The flail's rotor hangs between two hollow arms. You are designing the wall of an arm that faces the rotor and takes both of its joints; the arm's other walls will be welded to it.

The rotor's axis is datum. The bearing there has a 100 mm spigot, 4 mm long, a 145 mm flange and four M12 bolts on a 120 mm circle, at 45 degrees to the arm. The pivot lies 890 mm away. Its flange has four M10 bolts on an 83 mm square, and in one of the two arms a 30 mm shaft turns at its centre. To tension a drive chain, the arm must slide 12 mm either way along its length on those bolts.

An obstacle can push 4.4 kN along the arm. Stones and soil strike it all day. We need 40 a year.

Both joints bolt through this wall, so I make it the arm's thickest: 4 mm S355, laser-cut in one piece so that one cut fixes all holes to each other.

The outline is a slot shape 175 mm deep and 1065 mm long. Its round ends, of 87.5 mm radius, leave 15 mm outside the bearing's flange.

A 100.3 mm hole centres the spigot, so the bolts needn't locate the rotor. Four 13 mm holes take the M12 bolts. Beside the large hole 75 mm of plate depth remains, and 4.4 kN gives 4400 / (75 × 4) = 15 MPa.

At the pivot, four slots 11 mm wide with 24 mm of travel let the arm slide. The shaft's opening is lengthened by the same 24 mm and is 46 mm high, which keeps 8 mm round the shaft at every setting. At least 14 mm of plate remains outside the bolt slots.

The part in CadQuery (millimetres):

```python
"""Arm inner plate."""

import cadquery as cq

PIVOT_Y = 890
ARM_R = 87.5
ARM_INNER_T = 4
TENSION_TRAVEL = 24
SHAFT_D = 30
ROUND_PCD = 120
ROUND_SPIGOT = 100
UCF206 = (108, 80, 83, 12, 14, 31, 18, 30, 40, 2.1, 38.1, 6, 35.5)
SHAFT_BOLTS = UCF206[2]
CLEAR = {3: 3.4, 4: 4.5, 6: 6.6, 8: 9, 10: 11, 12: 13.5, 14: 15.5, 16: 17.5}


def arm_outline():
    return cq.Workplane("XY").center(PIVOT_Y / 2, 0).slot2D(PIVOT_Y + 2 * ARM_R, 2 * ARM_R)


plate = (
    arm_outline()
    .extrude(ARM_INNER_T)
    .faces(">Z")
    .workplane(origin=(0, 0, 0))
    .hole(ROUND_SPIGOT + 0.3)  # UCFC208
    .polarArray(ROUND_PCD / 2, 45, 360, 4)
    .hole(13)
    .center(PIVOT_Y, 0)  # the arm slides on its flange to tighten the chain
    .slot2D(TENSION_TRAVEL + SHAFT_D + 16, SHAFT_D + 16)
    .cutThruAll()
    .rarray(SHAFT_BOLTS, SHAFT_BOLTS, 2, 2)
    .slot2D(TENSION_TRAVEL + CLEAR[10], CLEAR[10])
    .cutThruAll()
)

result = plate
```
